To weld the equator of a hollow 110 mm ball in ferritic stainless steel, this holder presents it to a three-jaw chuck and leaves the seam free. The ball weighs 290 g and has a 24 mm flat at its pole, square to the seam; a ferrite ring magnet of 80 x 60 x 10 mm, fixed to the holder, pulls it on. Measured from the chuck's face on its axis, the jaws rise 19 mm, are 45 mm long and 14 mm wide and grip with their inner ends, the chuck's bore is 22 mm, and with the axis level a plate lies 68 mm below it, which the turning jaws must clear; 100 holders a year are needed.

Two surfaces locate the ball. The magnet's inner edge centres it, and the pole's flat should lie on the holder to square the seam.

A 110 mm ball touches a 60 mm edge 46.1 mm from its centre, and the flat lies 53.7 mm from the centre. The flat is thus 7.6 mm below the magnet's top, or 2.4 mm above its base. I make the spigot 2.6 mm high, so at nominal sizes the flat rests and the magnet's edge stays within 0.15 mm of the ball. At 59.8 mm diameter it also centres the magnet, if the magnet's bore is true.

Magnets as they come don't suit the holder. A sintered ferrite bore strays by about 2%, here 1.2 mm: at 58.8 mm it won't pass over the spigot, and at 61.2 mm magnet and ball can sit 0.7 + 0.9 = 1.6 mm off centre. So I ask the magnet's designer to order it with its bore ground to 60.0 to 60.1 mm and its thickness to 10 ± 0.05 mm. A spigot of 2.45 mm would do at nominal sizes, but a magnet 0.1 mm too thick would lift the flat 0.07 mm off it, and the seam would no longer be squared. At 2.6 mm, and with the ground magnet, the flat rests with 0.13 mm to spare for the glue under the magnet and the ball's own errors, and a ball of nominal size sits at most 0.15 + 0.40 = 0.55 mm off centre, which leaves the seam in its plane.

The holder is turned from S235 bar. Being magnetic, the 82 x 6 mm disc closes the field behind the magnet.

The shank is 30 mm thick: wider than the chuck's bore, so it seats on the face, yet slim enough for the jaws. Their outer corners then sweep √(60² + 7²) = 60.4 mm and clear the plate by 7.6 mm. Its 29 mm length keeps the disc 10 mm above the jaws.

The model, in build123d:

```python
"""Ball adapter. The magnet's edge centres the ball; its pole flat lies on the spigot, which squares the seam."""

from build123d import *

LEAD_IN = 0.5
SHANK_D, SHANK_L, ADAPTER_D, ADAPTER_T = 30, 29, 82, 6
MAGNET_BORE = 60
BALL_SEAT_H = 2.6  # for a magnet ground to a bore of 60.0 to 60.1 and a thickness of 9.95 to 10.05


def outline(points, plane=Plane.XY):
    return Face(Wire.make_polygon([plane.from_local_coords(point) for point in points]))


def turned(*profile, mode=Mode.ADD):
    """Revolves a profile of (diameter, z) about z."""
    revolve(outline([(d / 2, z) for d, z in profile], Plane.XZ), Axis.Z, mode=mode)


top = SHANK_L + ADAPTER_T
with BuildPart() as adapter:
    turned((0, 0), (SHANK_D - 2, 0), (SHANK_D, 1), (SHANK_D, SHANK_L), (ADAPTER_D - 1, SHANK_L), (ADAPTER_D, SHANK_L + LEAD_IN), (ADAPTER_D, top),
           (MAGNET_BORE - 0.2, top), (MAGNET_BORE - 0.2, top + BALL_SEAT_H), (0, top + BALL_SEAT_H))

result = adapter.part
```
